Each hand-set slide on a welding carriage is moved by a steel M8 x 1.25 screw, and the moving aluminium block needs a thread that will not wear or seize on it. The block is 41 mm long along the screw and will be bored to suit. On either side of the screw's axis, at 12 mm, it holds a guide bush 10 mm across. The screw pushes and pulls with up to 50 N, turned by hand, with a little oil and some grinding dust. With two in every carriage, 120 are needed a year.

A thread cut straight into the aluminium block would gall on the steel screw, so the thread gets a sleeve of its own in phosphor bronze. It is turned and tapped in one chucking, which keeps thread and outside in line.

The guide bushes limit the diameter: their edges are 7 mm from the screw's axis. At 11 mm outside, the nut leaves 1.5 mm of block on each side and has 1.5 mm of wall over the thread. It is 20 mm long, 16 turns of thread, so wear is spread out and the screw is well guided.

The outside is 0.04 mm under the bore, room for a film of retaining compound. Over some 690 mm² of joint, 50 N is under 0.1 MPa, so neither flange nor screw is needed. One end is chamfered to lead it in.

The part in build123d (millimetres):

```python
"""Lead nut."""

from build123d import *

LEAD_IN = 0.5
PLAY = 0.04
LEAD_NUT_D = 11
LEAD_NUT_L = 20
LEAD_D = 8


def turned(*points):
    """A half section through (radius, z); a third number chamfers that corner."""
    corners = []
    for before, p, after in zip(points[-1:] + points[:-1], points, points[1:] + points[:1]):
        here = Vector(*p[:2])
        corners += [here + (Vector(*q[:2]) - here).normalized() * p[2] for q in (before, after)] if len(p) > 2 else [here]
    with BuildSketch(Plane.XZ) as sketch:
        Polygon(*corners, align=None)
    return sketch.sketch


with BuildPart() as part:
    revolve(turned((LEAD_D / 2, 0), ((LEAD_NUT_D - PLAY) / 2, 0), ((LEAD_NUT_D - PLAY) / 2, LEAD_NUT_L, LEAD_IN), (LEAD_D / 2, LEAD_NUT_L)), Axis.Z)

result = part.part
```
